Under each of a plotter's two motor plates is a 15 mm gap, filled by three equal pieces; design that piece. Take the motor's axis as the datum for distances across the machine. The frame below offers a flat top 20 mm wide from 43.5 mm outboard to 26.5 mm inboard, and the aluminium plate above covers it from 43.5 mm outboard to 21 mm inboard. Three M5 screws pass down the middle of that strip, at 33.5 and 13.5 mm outboard and 13.5 mm inboard, each clamping with about 1,200 N. The frame's top is two slotted profiles that meet 23.5 mm outboard, the outer one running front to rear and the inner one across the machine. Each is 20 mm wide, with edges rounded to 1.5 mm and an open slot 6.2 mm wide along its middle, which holds the screws' nuts. The pieces must keep the plate level under belt pull, and they serve both left and right motors in a dry room, 1,800 a year.

Only compression matters here. Three screws clamp with 3 × 1,200 = 3,600 N. The slots and rounded edges leave 20 − 6.2 − 2 × 1.5 = 10.8 mm of each profile's width to bear on, and the holes lie within the slots. That makes 10.8 × (20 + 44.5) = about 700 mm², so the mean pressure on the bottom piece is 5 MPa. Acrylic carries that, and the aluminium plate above keeps screw heads off it.

A third of the gap makes each layer 5 mm thick. The outline follows the plate's edges, 43.5 mm outboard and 21 mm inboard, and the full width of the frame's top, with 2 mm corner radii. Three 5.5 mm holes clear the screws.

Laser cutting gives outline and holes in one pass, with no tool to pay for. The piece is flat and the same on both faces, so turning it over makes the other hand. Black sheet needs no finish. Sheet thickness varies, so the sheets are sorted to within 0.1 mm to keep the stacks level.

The model, in FreeCAD:

```python
"""Motor spacer."""

import FreeCAD as App
import Part
from FreeCAD import Vector

CLEAR = {2: 2.4, 3: 3.4, 4: 4.5, 5: 5.5}  # clearance holes by thread
PROFILE = 20
SPAN = 360  # between the side beams' middles
RAIL_X = SPAN / 2
MOTOR_X = 146.5
MOTOR_SPACER_T = 5
MOTOR_PLATE_IN = 21
MOTOR_PLATE_OUT = RAIL_X + PROFILE / 2 - MOTOR_X
BRACKET_XS = (MOTOR_X - RAIL_X, -13.5, 13.5)  # screws, inward from the motor's axis


def outline(x0, x1, y0, y1, radius, thickness):
    """A rounded rectangle by its four edges."""
    plate = Part.makeBox(x1 - x0, y1 - y0, thickness, Vector(x0, y0, 0))
    corners = [e for e in plate.Edges if e.BoundBox.ZLength > thickness / 2]
    return plate.makeFillet(radius, corners)


def circles(d, places, depth):
    return [Part.makeCylinder(d / 2, depth, Vector(x, y, 0)) for x, y in places]


spacer = outline(-MOTOR_PLATE_OUT, MOTOR_PLATE_IN, -PROFILE / 2, PROFILE / 2, 2, MOTOR_SPACER_T)
for hole in circles(CLEAR[5], [(x, 0) for x in BRACKET_XS], MOTOR_SPACER_T):
    spacer = spacer.cut(hole)

result = spacer
Part.show(result)
```
